Design the frame-side half of a drone arm's folding joint. 1,200 a year. Datum: the arm's axis at the parting plane, x outward, y toward the latch, z along the hinge.

A 35 mm tube comes from the frame and ends at x = -14. It has 3.1 mm holes in its -y wall at x = -53 and -23, for pinning. The moving half has a tongue, 13.8 mm wide and 5.5 mm in radius, on a 5 mm pin at (0, -20). It swings 90° and needs a stop at both ends.

The latch is a hasp on a 5 mm pin at (-36, 26). Its window there is 22.6 mm wide in z and 15 mm long. A 6 mm coil spring under its tail stands at x = -52, seated 19.5 mm from the axis.

Thrust bends the joint upward with 71 N·m; each pin then pulls with about 1.8 kN. Leads in a 13 mm sleeve pass through the middle. It gets wet with chemicals.

Hinge ears and latch lug both stand out from a round body, so I start from a 6061-T6 extrusion that already carries both ribs. Milling then cuts the ribs to length, which wastes less than a solid block 1,200 times a year. Anodising protects it.

The body is 42 mm across and 66 mm long. A 35.1 mm bore, 52 mm deep, leaves room for a thin bond, and two M3 screws pin the tube. A 28 mm bore carries on for the leads.

Two 7 mm ears stand 14 mm apart, which gives the tongue 0.2 mm of play. With 3 mm of metal on each side of the pin, 1.8 kN makes 1,800 / 84 mm² = 21 MPa. The end face stops the open arm, and the floor of the slot between the ears stops the folded one.

The hasp's lug is 22 mm wide and 10 mm long. A shallow 6.5 mm pocket keeps the spring in place.

The part in FreeCAD (millimetres):

```python
"""Fold root."""

import math

import FreeCAD as App
import Part
from FreeCAD import Vector

ROOT_D = 35
FOLD_D = 42
FOLD_BORE = 28
FOLD_ROOT_L = 66
FOLD_SEAT = 14
BOND = 0.1
FOLD_SCREWS = (-53, -23)
FOLD_SPOT = FOLD_D / 2 - 0.3
PIN_Y, PIN_D, KNUCKLE_R, KNUCKLE_H, KNUCKLE_GAP, KNUCKLE_BACK, KNUCKLE_CUT = -20, 5, 5.5, 28, 14, 12, 3.5
LUG_W, LUG_L, HASP_PIVOT, HASP_PIN_D = 22, 10, (-36, 26), 5
HASP_TOP = 30.5
SPRING_X = -52
SPRING_D = 6
SPRING_SEATS = (19.5, 29)
DOWN = Vector(0, 0, -1)


def hole(diameter, at, way, depth, lead=0):
    """A flat-bottomed hole, with a lead-in chamfer at its mouth."""
    r = diameter / 2
    if not lead:
        return Part.makeCylinder(r, depth, at, way)
    mouth = Part.makeCone(r + lead, r, lead, at, way)
    return mouth.fuse(Part.makeCylinder(r, depth - lead, at + way * lead, way))


SLOT_FLOOR = KNUCKLE_R + 0.1


def knuckle(way, back):
    """A hinge knuckle from above: it reaches over the parting toward way, and back into its own half."""
    inner, outer, end = PIN_Y + KNUCKLE_R, PIN_Y - KNUCKLE_R, way * KNUCKLE_R
    z = -KNUCKLE_H / 2
    r = KNUCKLE_R - 0.01
    cx, cy = end - way * r, outer + r
    start, stop = Vector(cx, outer, z), Vector(end, cy, z)
    middle = Vector(cx + way * r * math.sqrt(0.5), cy - r * math.sqrt(0.5), z)
    lines = Part.makePolygon([
        start,
        Vector(back, outer, z),
        Vector(back, inner, z),
        Vector(end - way * KNUCKLE_CUT, inner, z),
        Vector(end, inner - KNUCKLE_CUT, z),
        stop,
    ])
    wire = Part.Wire(lines.Edges + [Part.Arc(stop, middle, start).toShape()])
    return Part.Face(wire).extrude(Vector(0, 0, KNUCKLE_H))


def tube_screw(x):
    way = Vector(0, -1, 0)
    return [hole(6, Vector(x, -FOLD_SPOT, 0), way, 1), hole(3, Vector(x, 0, 0), way, FOLD_D)]


half = Part.makeCylinder(FOLD_D / 2, FOLD_ROOT_L, Vector(0, 0, 0), Vector(-1, 0, 0))
half = half.fuse(knuckle(1, -KNUCKLE_BACK))
half = half.cut(Part.makeBox(2 * SLOT_FLOOR, -2 * PIN_Y, KNUCKLE_GAP,
                             Vector(-SLOT_FLOOR, 2 * PIN_Y, -KNUCKLE_GAP / 2)))  # its floor stops the folded arm
half = half.fuse(Part.makeBox(LUG_L, HASP_TOP, LUG_W, Vector(HASP_PIVOT[0] - LUG_L / 2, 0, -LUG_W / 2)))

holes = [
    hole(ROOT_D + BOND, Vector(-FOLD_ROOT_L, 0, 0), Vector(1, 0, 0), FOLD_ROOT_L - FOLD_SEAT, lead=0.8),
    hole(FOLD_BORE, Vector(0, 0, 0), Vector(-1, 0, 0), FOLD_ROOT_L),
    hole(PIN_D, Vector(0, PIN_Y, KNUCKLE_H / 2), DOWN, KNUCKLE_H),
    hole(HASP_PIN_D, Vector(*HASP_PIVOT, LUG_W / 2), DOWN, LUG_W),
    hole(SPRING_D + 0.5, Vector(SPRING_X, SPRING_SEATS[0], 0), Vector(0, 1, 0), 3),
]
for x in FOLD_SCREWS:
    holes += tube_screw(x)
for tool in holes:
    half = half.cut(tool)

result = half.removeSplitter()
Part.show(result)
```
